Three 100 W motors in a robot's forearm and elbow each drive a belt. One common piece must hold each motor and let its belt be tensioned. That makes 1,200 a year.

Interfaces, from the motor's axis, with x along the belt:
- Motor 40 mm square, pilot 30 mm, four M3 screws on a 46 mm circle at 45°. They come through the motor's 5 mm flange.
- Seats in the castings have M3 threads at x = ±13, y = ±27. Two of the motors pass through windows 44 mm square.
- The tightest pocket has its end wall at x = 24, and is 76 mm across.
- The motor must shift 2 mm each way along x.
- Belt pull is up to 60 N.

It is fitted to the motor on the bench, and sits under closed covers.

One symmetrical plate suits all three places, whichever way the belt runs. It is 42 × 63 mm with 4 mm corners. The length comes from the tightest pocket: half of 42 plus 2 mm of shift is 23, and the wall stands at 24. The width takes the slots past the window.

The plate is mild steel, 3 mm thick. That gives the motor's M3 screws one diameter of thread in steel, which is enough for a 60 N belt and needs no loose nuts.

The four slots are 3.4 mm wide with 4 mm of travel, for the 2 mm each way. The pilot hole is 30.3 mm, so the plate centres the motor.

Laser cutting makes the outline, pilot hole and slots. The four threads are drilled and tapped in a jig, and zinc plating protects the plate.

The model, in CadQuery:

```python
"""Small motor plate."""

import cadquery as cq

CLEARANCE = {3: 3.4, 4: 4.5, 5: 5.5, 6: 6.6, 8: 9}

# A flanged AC servo motor with brake and absolute encoder
MOTOR_PILOT = 30
MOTOR_CIRCLE = 46
MOTOR_SCREW = 3

SMALL_PLATE_T = 3
SLOT_TRAVEL = 4


def corners(u, v):
    return [(u, v), (-u, v), (-u, -v), (u, -v)]


SMALL_PLATE_SLOTS = corners(27, 13)


def slot_spots(slots):
    """Slots (across, along) in a motor's frame, whose x runs along the belt."""
    return [(v, u) for u, v in slots]


thickness = SMALL_PLATE_T
slots = SMALL_PLATE_SLOTS
size = 3

plate = (
    cq.Workplane("XY")
    .rect(42, 63)
    .extrude(thickness)
    .edges("|Z")
    .fillet(4)
)

pilot = cq.Workplane("XY").circle(MOTOR_PILOT / 2 + 0.15).extrude(thickness)

belt_slots = (
    cq.Workplane("XY")
    .pushPoints(slot_spots(slots))
    .slot2D(SLOT_TRAVEL + CLEARANCE[size], CLEARANCE[size])
    .extrude(thickness)
)

holes = (
    cq.Workplane("XY")
    .polarArray(MOTOR_CIRCLE / 2, 45, 360, 4)
    .circle(MOTOR_SCREW / 2)
    .extrude(thickness)
)

result = plate.cut(pilot).cut(belt_slots).cut(holes)
```
